A conveyor's casing climbs at 60° and is open on top. It needs a cover that keeps hands out and comes off for service.

Datum: the corner where the side walls' sloping edges meet the head's flat top sheet. Measure down the slope.
- Walls 3 mm thick, 572 mm over their outsides.
- Each wall has M8 threads at 124, 154, 564, 594, 1,004 and 1,034 mm, 19 mm below its edge. Their shoulder screws are 10 mm thick, with heads 8 mm off the wall.
- The top sheet has two slots, 46 × 8 mm, 35 mm behind the corner and 200 mm either side of the middle.
- At 1,245 mm a hood's sheet, rising at 14°, ends under the cover. Coolant running down must go onto the hood.
- The cover must hang by itself while the screws are fitted. Walls are welded: allow 1.5 mm a side.
- 200 a year.

The cover carries only itself, so 2 mm S235 sheet does, laser cut and folded; it weighs about 13 kg. It lies flat on the walls' edges and is 1,240 mm long.

At the top it folds over the head's sheet, and two tabs, 40 mm wide, drop into the slots. They hold the 110 N that pulls the lid down the slope, so both hands are free for the screws. At the foot a 16 mm lip folds level and laps the hood by about 13 mm, which sheds coolant outside.

Flanges of 36 mm reach down both sides with 1.5 mm of play to the walls. Their slots, 15 × 12 mm, take the 10 mm shoulders with room along the slope, where welding errors add up. The flanges' outer faces stay 4.5 mm inside the screws' heads, so tightening doesn't bend them in. Lower corners are rounded and cut edges broken for the hands.

The model, in build123d:

```python
"""Slide lid."""

import math
from build123d import *

COVER_T = 2  # lids and guards
SHEET_BREAK = 0.4  # ground on the open cut edges of pieces that are too large to tumble
CASE_W = 572
HALF = CASE_W / 2
SLOPE = 60
SIN = math.sin(math.radians(SLOPE))
COS = math.cos(math.radians(SLOPE))
RISE = 1549
LID_Z = 475
LID_FLANGE = 36
LID_LIP = 16
LID_HOOK = 30
LID_PLAY = 1.5
LID_L = (RISE - LID_Z) / SIN
LID_TAB_X = 200
LID_TAB_W = 40
LID_TAB_AT = 36
LID_TAB_H = 14
LID_SCREW_PITCH, LID_SCREW_PAIR, LID_SCREW_DROP, LID_SLOT = 440, 30, 21, (15, 12)
LID_SCREWS = [(k + 0.5) * LID_SCREW_PITCH + s * LID_SCREW_PAIR / 2 for k in range(3) for s in (-1, 1)]
LID_CORNER = 6
CUT = Mode.SUBTRACT


def outline(corners):
    """A face through corners (u, v) or (u, v, radius)."""
    points, ends, edges = [Vector(*c[:2]) for c in corners], [], []
    for k, corner in enumerate(corners):
        p, r = points[k], corner[2] if len(corner) > 2 else 0
        back, on = (points[k - 1] - p).normalized(), (points[(k + 1) % len(points)] - p).normalized()
        half = math.radians(back.get_angle(on)) / 2
        ends.append((p + back * r / math.tan(half), p + on * r / math.tan(half)))
        if r:
            edges.append(Edge.make_three_point_arc(ends[-1][0], p + (back + on).normalized() * (r / math.sin(half) - r), ends[-1][1]))
    edges += [Edge.make_line(a[1], b[0]) for a, b in zip(ends, ends[1:] + ends[:1]) if (a[1] - b[0]).length > 1e-6]
    face = Face(Wire(edges))
    return face if face.normal_at().Z > 0 else -face


def folded(path, t, radii=None):
    """The section of a bent strip: one face follows path, the metal lies t to its left (right, if negative). radii: inside, one a bend; one thickness if left out."""
    points = [Vector(*p) for p in path]
    ways = [(b - a).normalized() for a, b in zip(points, points[1:])]
    near, far = [], []
    for p, a, b, r in zip(points, ways[:1] + ways, ways + ways[-1:], [0, *(radii or [abs(t)] * (len(path) - 2)), 0]):
        q = p + Vector(-a.Y - b.Y, a.X + b.X) * (t / (1 + a.dot(b)))
        outside = a.cross(b).Z * t > 0
        near.append((p.X, p.Y, r and r + abs(t) * outside))
        far.append((q.X, q.Y, r and r + abs(t) * (not outside)))
    return outline(near + far[::-1])


def outline_edges(sheet):
    """The edges round both sides of a flat or folded sheet, without those of its holes."""
    meeting = {}
    for face in sheet.faces():
        for edge in face.edges():
            meeting.setdefault(edge, []).append(face)
    sides, edges = list(sheet.faces().sort_by(SortBy.AREA)[-2:]), []
    for face in sides:
        for edge in face.outer_wire().edges():
            other = next(f for f in meeting[edge] if not f.is_same(face))
            if other.normal_at(edge @ 0.5).dot(face.normal_at(edge @ 0.5)) < 0.5:
                edges.append(edge)
            elif other not in sides:
                sides.append(other)
    return edges


def slide_lid_blank():
    """Origin at the foot of its face; y runs up the incline. Its top hooks over the head."""
    edge, relief = HALF + LID_PLAY + COVER_T, 3 * COVER_T
    hook, knee, tip = ((LID_L + run * COS - drop * SIN, -run * SIN - drop * COS) for run, drop in ((LID_HOOK, 0), (LID_TAB_AT, 0), (LID_TAB_AT, LID_TAB_H)))
    with BuildPart() as lid:
        with BuildSketch(Plane.YZ):
            add(folded([(-LID_LIP * COS, LID_LIP * SIN), (0, 0), (LID_L, 0), hook], -COVER_T))
        extrude(amount=HALF - COVER_T / 2, both=True)
        with BuildSketch(Plane.XZ.offset(-relief)):
            add(folded([(-edge, -LID_FLANGE), (-edge, 0), (edge, 0), (edge, -LID_FLANGE)], -COVER_T))
        extrude(amount=2 * relief - LID_L)
        fillet(lid.edges().filter_by(Axis.X).group_by(Axis.Z)[0], LID_CORNER)
        with BuildSketch(Plane.YZ.offset(-LID_TAB_X), Plane.YZ.offset(LID_TAB_X)):
            add(folded([hook, knee, tip], -COVER_T))
        extrude(amount=LID_TAB_W / 2, both=True)
        with BuildSketch(Plane.YZ):
            with Locations([(s, -LID_SCREW_DROP) for s in LID_SCREWS]):
                SlotOverall(*LID_SLOT)
        extrude(amount=edge, both=True, mode=CUT)
    return lid.part


blank = slide_lid_blank()
seam = math.inf

with BuildPart() as sheet:
    add(blank)
    chamfer([edge for edge in outline_edges(sheet.part) if abs((edge @ 0.5).Y - seam) > SHEET_BREAK], SHEET_BREAK)

result = sheet.part
```
